An osmometer's head moves 102 mm on two columns that slide through a fixed frame. This part joins the columns' feet, ends the upward travel against the frame and signals both ends of the stroke. Heights are measured down from the frame's underside, the rest from midway between the columns.

- Column ends: 10.96 mm over the last 8 mm, below a 12.6 mm shoulder, and 30 mm apart. One is hollow, and a cable leaves it downward.
- Two light-barrier forks on the right have their beams 5 and 107 mm down. Their 5 mm slots are centred 3 mm behind the columns' plane and run from 39.5 to 47.5 mm out.
- Each beam must be broken 3 mm before the end of travel.
- The motor can press the part against the frame with 37.5 N.
- A sheet wall stands 12 mm ahead. The floor is 133 mm down, and the cable needs the lowest 20 mm.
- Yearly need: 800.

One bar does all three jobs, so the signals can't shift against the stop. It is milled from 6061 aluminium, 8 mm thick, and its flat top meets the frame. That leaves 23 mm above the floor for the cable.

Two 11 mm bores, reamed through, hold the columns 30 mm apart and leave the hollow one open below. An M3 set screw from the rear locks each column. The wall there is 5.5 mm, enough thread for a 4 mm screw.

The tongue on the right is 2 mm thick, with 1.5 mm free on each side in the slot. It reaches 46 mm out, 1.5 mm short of the slot's floor. It is 6 mm high and starts 2 mm below the bar's top, so its middle stands level with a beam at each end of travel and its edge gets there 3 mm earlier. The body extends 36 mm toward the forks, which keeps this thin tongue only 10 mm long. Its root has 3.5 mm radii.

The model, in FreeCAD:

```python
"""Stop bar. Ties the columns' feet together; its tongue breaks a sensor's beam 3 before each stop, and the motor runs on for a set time.

The origin is midway between the columns on the bar's underside; x points to the rear, y to the left and z up."""

import FreeCAD as App
import Part
from FreeCAD import Vector
from math import sqrt

X = Vector(1, 0, 0)
Z = Vector(0, 0, 1)


def pair(half):
    return -half, half


COLUMN_YS = pair(15)
BAR_T = 8
SPIGOT_D = 11
# kind, d, depth, way, places
BAR_HOLES = [("ream", SPIGOT_D, BAR_T, -Z, [Vector(0, y, BAR_T) for y in COLUMN_YS]),
             ("tap", 3, 6.5, -X, [Vector(SPIGOT_D, y, BAR_T / 2) for y in COLUMN_YS])]
TONGUE_X, TONGUE_YS, TONGUE_T, TONGUE_H = 3, (-36, -46), 2, 6


def outline(points):
    """A polygon with square corners; a third number rounds that corner."""
    corners = [Vector(p[0], p[1], 0) for p in points]
    arcs, ends = [], []
    for i, p in enumerate(points):
        corner = corners[i]
        if len(p) == 3:
            r = p[2]
            u = (corners[i - 1] - corner).normalize()
            v = (corners[(i + 1) % len(corners)] - corner).normalize()
            start, end = corner + u * r, corner + v * r
            middle = corner + (u + v) * (r * (1 - sqrt(0.5)))
            arcs.append(Part.Arc(start, middle, end).toShape())
            ends.append((start, end))
        else:
            arcs.append(None)
            ends.append((corner, corner))
    edges = []
    for i, arc in enumerate(arcs):
        edges.append(Part.LineSegment(ends[i - 1][1], ends[i][0]).toShape())
        if arc:
            edges.append(arc)
    return Part.Face(Part.Wire(edges))


def drill(shape, bores):
    tools = [Part.makeCylinder(d / 2, depth, place, way)
             for kind, d, depth, way, places in bores for place in places]
    for tool in tools:
        shape = shape.cut(tool)
    return shape


(root, tip), (front, back) = TONGUE_YS, [TONGUE_X + x for x in pair(TONGUE_T / 2)]
p = outline([(-10, 24, 3), (-10, root, 3), (front, root, 3.5), (front, tip), (back, tip), (back, root, 3.5), (SPIGOT_D, root, 3), (SPIGOT_D, 24, 3)]).extrude(Z * BAR_T)
p = p.cut(Part.makeBox(2 * SPIGOT_D, root - tip, BAR_T - TONGUE_H, Vector(-SPIGOT_D, tip, TONGUE_H)))
p = drill(p, BAR_HOLES)

result = p.removeSplitter()
Part.show(result)
```
